Between the shoe at the foot of a robot's column and the air cylinder of its wrist goes this part. From the column's axis on the shoe's underside, the shoe offers four clearance holes for M5 at 6 mm by 24 mm either way, whose screws come down from above, and two 4 mm dowels 22.5 mm to either side that stand out 6 mm. The cylinder is 54 mm square and 85 mm long; four M5 x 100 screws on a 38 mm square run through it into the wrist's fork below. If a moulding sticks, 780 N pulls sideways 177 mm below the shoe; 400 are made a year.

Two sets of screws have to pass each other. The shoe's screws end in this plate as M5 threads. The cylinder's long screws start in it, with their heads sunk so that the top stays flat against the shoe.

The long screws set the sinking. Of their 100 mm, 10 should be left for the fork's thread, and 85 go through the cylinder. That leaves 5 mm under the heads, so in a 16 mm plate the counterbores are 11 mm deep.

The sideways pull gives 780 x 0.177 = 138 N m. Tipping about the plate's edge, the far pair of M5 screws sees about 1.5 kN each, which 13 mm of thread in 6061 holds. Two 4.1 mm holes, 8 mm deep, drop over the dowels and stop the wrist from turning. The plate is 54 x 58 mm, milled in two set-ups.

CAD program (CadQuery, mm):

```python
"""Wrist mount."""

import cadquery as cq

CLEAR = {3: 3.4, 4: 4.5, 5: 5.5, 6: 6.6, 8: 9, 10: 11, 12: 13.5, 16: 18}
COUNTERBORE = {4: 8.2, 5: 9.5, 6: 11, 8: 14}
COLUMN_W = 54
SHOE_T = 12
MOUNT_T = 16
MOUNT_SCREWS = [(x, y) for x in (-6, 6) for y in (-24, 24)]
SHOE_DOWELS, SHOE_DOWEL_D, SHOE_DOWEL_L = [(-22.5, 0), (22.5, 0)], 4, 24  # through the shoe, into column and mount
WRIST_CYLINDER_L = 85
WRIST_TIES = [(x, y) for x in (-19, 19) for y in (-19, 19)]
TIE_GRIP = 90

mount = (
    cq.Workplane("XY")
    .rect(COLUMN_W, 58)
    .extrude(-MOUNT_T)
    .edges("|Z")
    .fillet(4)
    .faces(">Z")
    .workplane(origin=(0, 0, 0))
    .pushPoints(MOUNT_SCREWS)
    .hole(5)
    .faces(">Z")
    .workplane(origin=(0, 0, 0))
    .pushPoints(WRIST_TIES)
    .cboreHole(CLEAR[5], COUNTERBORE[5], MOUNT_T + WRIST_CYLINDER_L - TIE_GRIP)
    .faces(">Z")
    .workplane(origin=(0, 0, 0))
    .pushPoints(SHOE_DOWELS)
    .hole(SHOE_DOWEL_D + 0.1, (SHOE_DOWEL_L - SHOE_T) / 2 + 2)
)

result = mount
```
